- Joins a servo to a planetary reducer and keeps their shafts in line, up to 6,000 rpm and 19 Nm.
- Datum: the reducer's top face, on its axis.
- Reducer: spigot 68 mm across and 3 high; four M5 threads, 12 deep, on an 82 mm circle at 45°.
- A clamp ring, 58 mm across, spins inside and ends 16 mm up. Its pinch screw lies 8.5 mm up and 20 mm off the axis, its head facing one side. It takes a 5 mm hexagon key, with the motor in place.
- Motor: pilot 95 × 5 mm, four M8 on a 115 mm circle at 45°, shaft 22 × 45. The hub's bore ends 25 mm below the datum.
- At most 120 mm square. The motor weighs 8 kg and rides on a moving carriage.
- 150 a year.

Alignment decides the process: the 95 mm pilot and the 68 mm spigot bore are milled in one set-up, so they share an axis. 6061-T6 keeps the weight on the carriage low and carries the 8 kg motor easily.

The thickness follows from the stack. The clamp ring ends 16 mm up and the motor's pilot takes 5 mm, so 22 mm leaves 1 mm between them. The motor's shaft then stops 2 mm short of the bore's end.

Four M5 screws sink into the floor of the pilot recess, where the motor covers them. The M8 threads go right through, outside the recess. An 8 mm hole from one side, 20 mm off the axis and 8.5 mm up, leads the key to the pinch screw. The outline is 104 mm square, with its corners cut by 4 mm.

The model, in OpenSCAD:

```openscad
// Motor adapter.

$fn = 192;
eps = 0.01;

CLEAR_5 = 5.5;
CBORE_5 = [10, 5.5]; // diameter, depth
BREAK = 0.5; // edge break and lead-in
BODY_TOP = 122;
HUB_TOP = 138;
CLAMP_H = 15;
PINCH_Y = 20;
CLAMP_Z = HUB_TOP - CLAMP_H;
ADAPTER = 104;
ADAPTER_T = 22;
ADAPTER_CORNER = 4;
ADAPTER_BORE = 68;
ADAPTER_PCD = 82;
MOTOR_PILOT = 95;
MOTOR_PILOT_H = 5.5;
MOTOR_PCD = 115;
ACCESS_D = 8;
ACCESS_L = 35;
ACCESS_Z = CLAMP_Z + CLAMP_H / 2 - BODY_TOP;

floor_z = ADAPTER_T - MOTOR_PILOT_H;

// Evenly spaced places on a pitch circle.
module on_circle(diameter, count, start = 0) {
    for (k = [0 : count - 1])
        rotate([0, 0, start + 360 * k / count])
            translate([diameter / 2, 0, 0])
                children();
}

module outline() {
    flat = ADAPTER - 2 * ADAPTER_CORNER;
    hull() {
        square([ADAPTER, flat], center = true);
        square([flat, ADAPTER], center = true);
    }
}

module plate() {
    hull() {
        linear_extrude(ADAPTER_T)
            offset(delta = -BREAK) outline();
        translate([0, 0, BREAK])
            linear_extrude(ADAPTER_T - 2 * BREAK) outline();
    }
}

module bore() {
    r = ADAPTER_BORE / 2;
    pilot_r = MOTOR_PILOT / 2;
    rotate_extrude()
        polygon([
            [0, -eps],
            [r + BREAK + eps, -eps],
            [r, BREAK],
            [r, floor_z],
            [pilot_r, floor_z],
            [pilot_r, ADAPTER_T - BREAK],
            [pilot_r + BREAK + eps, ADAPTER_T + eps],
            [0, ADAPTER_T + eps]
        ]);
}

module counterbored_hole() {
    translate([0, 0, -eps])
        cylinder(d = CLEAR_5, h = floor_z + eps);
    translate([0, 0, floor_z - CBORE_5[1]])
        cylinder(d = CBORE_5[0], h = CBORE_5[1] + eps);
}

difference() {
    plate();
    bore();
    on_circle(ADAPTER_PCD, 4, 45)
        counterbored_hole();
    on_circle(MOTOR_PCD, 4, 45)
        translate([0, 0, -eps])
            cylinder(d = 8, h = ADAPTER_T + 2 * eps);
    // The key reaches the clamp's pinch screw through this hole
    translate([ADAPTER / 2 + eps, PINCH_Y, ACCESS_Z])
        rotate([0, -90, 0])
            cylinder(d = ACCESS_D, h = ACCESS_L + eps);
}
```
